Two front posts carry the roof plate of a robot's cabinet, with about 300 N on it, 630 mm above the deck plate; both plates have a 6.6 mm hole on the post's axis. Heights count from the deck: horizontal rails 25 mm square butt against the post's back at 127 and 337 mm, each held by an M6 screw from the front, and door stops sit on its front at 62 and 542 mm, each held by an M6 screw from behind with a 12 mm washer under its head, and with a 2 mm steel frame between stop and post. Someone who forces an open door twists each stop with about 12 N m about the vertical; 400 posts a year.

A stock T-slot profile, 25 × 25 mm in 6063-T6, matches the rails' width and already has a 5 mm core that takes an M6 thread. So the post is a length of 630 mm, sawn square, with both ends tapped 20 mm deep for the screws through deck and roof. No welding, and a bent post can be swapped.

Four 6.6 mm holes run from front to back at 62, 127, 337 and 542 mm. Two let the rail screws through from the front, two the stop screws from behind; the lowest is far above the end thread. The screws cross the whole profile, so none pulls on a nut in a slot, though the stop screws' washers press on the slot's lips behind. At each stop the joint pinches the steel frame too, which shares the 12 N m and spares the profile, weak in twist. The 300 N of roof load barely stress it.

The part in CadQuery (millimetres):

```python
"""Front post."""

import cadquery as cq

SIDES = (-1, 1)  # left, right
CLEAR = {3: 3.4, 4: 4.5, 5: 5.5, 6: 6.6}
STAY_Z = 600
PAN_Z = (279, 875)
ARM_T = 10
ARM_PITCH = 480
CHECK_T = 12
CHASSIS_Z = 43
CHASSIS_T = 5
CHASSIS_TOP = CHASSIS_Z + CHASSIS_T
ROD_L = 200
YOKE_T = 10
SPACER_L = ROD_L + YOKE_T
PLATE_T = 5
PLATFORM_Z = CHASSIS_TOP + SPACER_L
PLATFORM_TOP = PLATFORM_Z + PLATE_T
PROFILE = 25
PROFILE_CORE = 5
CORE_THREAD = 20
POST_L = 630
RAIL_Z = (390, STAY_Z)

PAN_MID = sum(PAN_Z) / 2
BUSH_FLANGE = 1
SHAFT_Z = PLATFORM_TOP + BUSH_FLANGE
PIN_Z = [PAN_MID + s * ARM_PITCH / 2 - SHAFT_Z for s in SIDES]
CHECK_Z = [SHAFT_Z + z - ARM_T / 2 - 1 - CHECK_T / 2 for z in PIN_Z]


def profile(length):
    """25 x 25 profile with four 6 mm T-slots and a core for M6."""
    half = PROFILE / 2
    slot = [(half + 1, 3), (half - 2, 3), (half - 2, 6.5), (half - 4.5, 6.5), (5, 3)]
    bar = (
        cq.Workplane("XY")
        .rect(PROFILE, PROFILE)
        .extrude(length)
        .edges("|Z")
        .fillet(1.5)
    )
    groove = (
        cq.Workplane("XY")
        .polyline(slot + [(x, -y) for x, y in slot[::-1]])
        .close()
        .extrude(length)
    )
    for i in range(4):
        bar = bar.cut(groove.rotate((0, 0, 0), (0, 0, 1), 90 * i))
    return bar.cut(cq.Workplane("XY").circle(PROFILE_CORE / 2).extrude(length))


front = True
length = POST_L
tapped = True
cross = [z - PLATFORM_TOP for z in (*RAIL_Z, *(CHECK_Z if front else ()))]

post = profile(length)
if tapped:
    post = (
        post.faces("<Z")
        .workplane(origin=(0, 0, 0))
        .hole(6, CORE_THREAD)
        .faces(">Z")
        .workplane(origin=(0, 0, length))
        .hole(6, CORE_THREAD)
    )

result = post.cut(
    cq.Workplane("XZ")
    .pushPoints([(0, z) for z in cross])
    .circle(CLEAR[6] / 2)
    .extrude(PROFILE / 2 + 1, both=True)
)
```
